A battery protection board, 30 x 7.6 x 1 mm, lies in a pocket in the underside of a small robot's cell tray, and this part shuts the pocket and keeps the board up against its roof. From the pocket's middle: the pocket is 30.4 x 8 mm and 2.6 mm deep, pilot holes for 2.2 mm tapping screws lie 18.5 mm to each side, and 1.2 mm wires run in lengthwise grooves 2.8 mm off the centre line. The board's lower face has parts 1.1 mm high from 5.8 mm left to 1.6 mm right, and solder points from 5.8 mm right and 11.5 mm left outward. The tray's underside is 16 mm over the floor, of which 10 mm must stay free, screw heads of 1.8 mm included. Sixty a year.

Free height sets the thickness: 16 − 10 − 1.8 leaves 4.2 mm, and a 1.6 mm plate uses less than half of it. At 43 × 11 mm it overlaps the pocket by 1.5 mm along each side and reaches past the screws, so it also closes the grooves over the wires.

Two posts, each 2 mm thick and 1.6 mm high, fill the space between the cover and the board. They stand 8 mm left and 4 mm right of the middle, on bare board between the parts and the solder points.

It is printed flat in PETG, solid because so thin a plate has no room for a useful infill, with the posts upward. The lower edges are chamfered by 0.4 mm, and the screw holes are 2.4 mm.

CAD program (FreeCAD, mm):

```python
"""Module cover. Shuts the protection module's pocket and the leads' grooves; its two posts hold the module up."""

import FreeCAD as App
import Part
from FreeCAD import Vector

SIDES = (-1, 1)
LEAD_IN = 0.4
SMALL_CLEAR = 2.4
CORNER_R = 3
GUARD_W = 7.6
GUARD_T = 1
GUARD_DEEP = 2.6
COVER_L, COVER_W, COVER_T, COVER_SCREW_X, COVER_POSTS, COVER_POST_T = 43, 11, 1.6, 18.5, (-8, 4), 2

cover = Part.makeBox(COVER_L, COVER_W, COVER_T, Vector(-COVER_L / 2, -COVER_W / 2, -COVER_T))
corners = [e for e in cover.Edges if abs(e.CenterOfMass.z + COVER_T / 2) < 0.01]
cover = cover.makeFillet(CORNER_R, corners)
rim = [e for e in cover.Edges if abs(e.CenterOfMass.z + COVER_T) < 0.01]
cover = cover.makeChamfer(LEAD_IN, rim)

post_h = GUARD_DEEP - GUARD_T
posts = []
for x in COVER_POSTS:
    post = Part.makeBox(COVER_POST_T, GUARD_W, post_h, Vector(x - COVER_POST_T / 2, -GUARD_W / 2, 0))
    ends = [
        e for e in post.Edges
        if abs(e.CenterOfMass.z - post_h) < 0.01 and abs(abs(e.CenterOfMass.y) - GUARD_W / 2) < 0.01
    ]
    posts.append(post.makeChamfer(LEAD_IN, ends))
cover = cover.multiFuse(posts).removeSplitter()

for s in SIDES:
    cover = cover.cut(Part.makeCylinder(SMALL_CLEAR / 2, COVER_T + 2, Vector(s * COVER_SCREW_X, 0, -COVER_T - 1)))

result = cover
Part.show(result)
```
